A hollow driven wheel turns round a fixed motor, and this piece joins its inner end to a ball bearing of 40 × 52 × 7 mm whose inner ring, 44.2 mm outside, stands on a still axle. With z = 0 at the bearing's face toward the body, the wheel's core begins at 9 mm; it has a 71.8 mm bore 3 mm deep and four M5 threads at 41 mm radius. The fixed motor housing, 69 mm across, begins at 12.5 mm. Loose toothed rings on the core must be kept from sliding off, and the track's teeth pass overhead at 49 mm radius from z = 6 mm on. A guide ring 4 mm thick, bored 60.2 mm, sits on the body side. Loads are 1.5 kN radial and 330 N toward the body; 4,800 a year.

Everything here is round and concentric, and the bearing seat must run true to the core. I turn it from 6061-T6 tube and drill four 5.5 mm holes at 41 mm radius.

The bearing sits in a 51.96 mm bore, a press fit, 7 mm deep. Behind it a lip closes in to 48.5 mm. The lip pushes on the outer ring when the wheel is driven toward the body, and it stays clear of the 44.2 mm inner ring.

Outside, a 60 mm boss 5.5 mm long centres the guide ring. The 3.5 mm flange is 97.4 mm across: wide enough to keep the toothed rings on the core, and 0.3 mm inside the path of the track's teeth. A 71.75 mm pilot, 2 mm long, enters the core and carries the radial load, so the screws only clamp. The hub ends at 11 mm, leaving 1.5 mm to the fixed motor housing.

CAD program (CadQuery, mm):

```python
"""Bearing hub."""

import cadquery as cq

CLEAR = {3: 3.4, 4: 4.5, 5: 5.5, 6: 6.6, 8: 9, 10: 10.5}  # clearance holes
CORE_PILOT = 71.75
CORE_PILOT_L = 2
TIE_R = 41
TIE_ANGLES = (45, 135, 225, 315)
HUB_FLANGE_D, HUB_FLANGE_T, HUB_LIP_D, HUB_BOSS_D, HUB_BOSS_L = 97.4, 3.5, 48.5, 60, 5.5
HUB_L = HUB_BOSS_L + HUB_FLANGE_T
BEARING_OD, BEARING_W = 52, 7  # 6808-2RS
BEARING_SEAT = BEARING_OD - 0.04


def turned(outline):
    """A solid of revolution about z from its (radius, z) corners."""
    return cq.Workplane("XZ").polyline(outline).close().revolve(360, (0, 0), (0, 1))


flange, boss, seat, pilot, end = HUB_FLANGE_D / 2, HUB_BOSS_D / 2, BEARING_SEAT / 2, CORE_PILOT / 2, HUB_L + CORE_PILOT_L
hub = (
    turned([(seat + 0.5, 0), (boss, 0), (boss, HUB_BOSS_L), (flange, HUB_BOSS_L), (flange, HUB_L), (pilot, HUB_L), (pilot, end),
            (HUB_LIP_D / 2, end), (HUB_LIP_D / 2, BEARING_W), (seat, BEARING_W), (seat, 0.5)])  # the lip passes side thrust to the bearing
    .faces(">Z").workplane(origin=(0, 0, 0))
    .polarArray(TIE_R, TIE_ANGLES[0], 360, len(TIE_ANGLES))
    .hole(CLEAR[5])
)

result = hub
```
